A pupil sets the radius of a drawing compass by rolling this wheel with one fingertip, at no more than 3 N. It is fixed on a steel spindle, on a knurled seat 3.59 mm across and 2 mm long that ends in a 45 degree collar of 4 mm diameter, and to get there it has to slide over a 3 mm thread. It runs between two legs 7 mm thick, whose recesses leave a gap 3.4 mm wide and 16 mm high when the compass is shut; the case is 18 mm deep, and the grip on the seat has to stand 10 N at the rim.

The finger has to reach the rim past 7 mm thick legs. At 15 mm diameter the wheel stands out 4 mm at front and back, still fits the gap and the case, and turns 3 N into 22 N mm.

It is 2.4 mm thick, which leaves about 0.5 mm on each side when the compass is shut, so the spindle need not stand exactly midway.

The 3.5 mm bore clears the thread by 0.25 mm all round and is 0.09 mm smaller than the knurl, which bites into it. A 45 degree countersink, 4.4 mm wide, takes the collar, so nothing stands out of the face.

I turn it from free-cutting brass rod (C360) that already has 72 straight ribs, 0.2 mm deep. The lathe only faces, drills, reams, countersinks, breaks the edges and parts off. Nickel plating keeps it clean in damp hands.

CAD program (CadQuery, mm):

```python
"""Thumbwheel."""

from math import cos, pi, sin
import cadquery as cq

SEAT_D = 3.5
WHEEL_D, WHEEL_T, WHEEL_RIBS = 15, 2.4, 72
COUNTERSINK_D = 4.4
HANDLE_L = 20.8
RIB_DEPTH, EDGE = 0.2, 0.2


def turned(*profile):
    """Revolves (radius, z) points about z."""
    return cq.Workplane("XZ").polyline(profile).close().revolve(360, (0, 0), (0, 1))


def ribs(d, count):
    """The outline of a straight-ribbed rod."""
    r, half = d / 2, 2 * RIB_DEPTH / d
    return [(q * cos(2 * pi * k / count + a), q * sin(2 * pi * k / count + a))
            for k in range(count) for q, a in ((r, -half), (r - RIB_DEPTH, 0), (r, half))]


def ribbed(d, count, *profile):
    """A profile turned from ribbed rod."""
    return (
        cq.Workplane("XY")
        .polyline(ribs(d, count)).close()
        .extrude(2 * HANDLE_L, both=True)
        .intersect(turned(*profile))
    )


r, bore, sunk, h = WHEEL_D / 2, SEAT_D / 2, COUNTERSINK_D / 2, WHEEL_T / 2
rim = [(r + EDGE / 2, h - 2 * EDGE), (r - 1.5 * EDGE, h)]

result = ribbed(WHEEL_D, WHEEL_RIBS, *rim, (sunk, h), (bore, h + bore - sunk), (bore, -h), *[(x, -z) for x, z in rim[::-1]])
```
